A hard plastic housing hangs on a belt in front of the wearer's lower belly, and something soft has to go between them. The housing's back is 80 mm high in the middle, from 38.5 mm above the drive axis to 41.5 mm below it. It is flat near the axis and rounds away toward its top and bottom edges. Other pads begin about 60 mm to either side of the centre line. Only the belt's pull presses on this piece; the drive's reaction goes elsewhere. It is worn for hours over a thin shirt, gets soaked with sweat, and must come off by hand for washing. We need 3,000 a year.

The pad must spread the belt's pull and keep the housing's edges off the belly. I use foam with cloth on both faces, pressed hot to shape, because the press forms the soft edge and bonds the cloth in one step. The cloth on the back also gives hook tape something to hold, so the pad peels off for washing.

It is 83 mm high and sits 1 mm below the axis, so it passes the housing by 2 mm at the top and 1 mm at the bottom. The wearer then meets foam first at both edges. At 64 mm wide it stays about 28 mm clear of the room for the neighbouring pads on each side.

The thickness is 8 mm. The edge toward the body is rounded at 5 mm and the corners at 14 mm, so that no line presses into the skin when he bends. The sides lean 3 degrees to leave the tool.

CAD program (CadQuery, mm):

```python
"""Belly pad. The origin is the middle of its back, 1 mm below the drive axis; y runs along its height and z toward the wearer."""

import cadquery as cq

BELLY_PAD, PAD_T = (64, 83, 14), 8


def flat_pad(w, h, r):
    outline = cq.Sketch().rect(w, h).vertices().fillet(r)
    return (
        cq.Workplane("XY")
        .placeSketch(outline)
        .extrude(PAD_T, taper=3)
        .faces(">Z")
        .edges()
        .fillet(5)
    )


result = flat_pad(*BELLY_PAD)
```
